The glass in the evaporator's door is clamped between two foam frames. This part presses on the inner one. One per door, 200 doors a year.

Everything is centred on the window. The glass is 172 x 248 mm with 20 mm corners. The foam has the same outline and is 8.5 mm wide; it is 3 mm thick free and must be squeezed evenly to 2 mm. The push comes from a thin upright wall, 1.2 mm thick and 161 x 237 mm outside with 29 mm corners, which is joined to the back of your part.

The part goes in from behind through a 178 x 254 mm opening with 23 mm corners. The user looks through a front window of 154 x 230 mm with 26 mm corners, and should see the tubes and not this part. Solvent vapour from the chamber reaches it.

On its own, the 1.2 mm edge of the wall would cut into the foam instead of squeezing it. A flat ring under that edge spreads the push. I cut it by laser from 1.2 mm 304, because vapour reaches it, and it is polished after welding.

Outside, the ring matches the glass at 172 x 248 mm with 20 mm corners. It presses the foam right out to its edge and still passes the rear opening with 3 mm on every side.

Inside, it is flush with the wall's inner face, at 158.6 x 234.6 mm, so the ring adds no ledge that collects dirt. The foam still stands 1.8 mm further in, and dirt can settle against that step. This edge lies 2.3 mm outside the front window all round, hidden from someone looking straight in. The ring is 6.7 mm wide along its straight sides and covers most of the 8.5 mm foam. Outside the wall, 5.5 mm remains for the weld.

CAD program (FreeCAD, mm):

```python
"""Pane ring, drawn where it sits in the cabinet.

x = 0 is the window's middle, y = 0 the door's front face with +y towards the chamber,
and z = 0 the bench under the cabinet's feet. The window's centre is at z = 226.
"""

import FreeCAD as App
import Part
from FreeCAD import Vector

T = 1.2
WINDOW_Z = 226
PANE = (172, 248, 20)
PANE_T = 4
TAPE_FIT = 2
RING_Y = T + 2 * TAPE_FIT + PANE_T
REVEAL = (161, 237, 29)


def rounded(y, z, size, depth, grow=0):
    """A rectangle (width, height, corner radius) centred on x = 0 and z, grown all round, extruded from y towards +y."""
    width = size[0] + 2 * grow
    height = size[1] + 2 * grow
    box = Part.makeBox(width, depth, height, Vector(-width / 2, y, z - height / 2))
    corners = [e for e in box.Edges if e.BoundBox.YLength > depth / 2]
    return box.makeFillet(size[2] + grow, corners)


pane = rounded(RING_Y, WINDOW_Z, PANE, T)
reveal = rounded(RING_Y, WINDOW_Z, REVEAL, T, -T)

result = pane.cut(reveal)
Part.show(result)
```
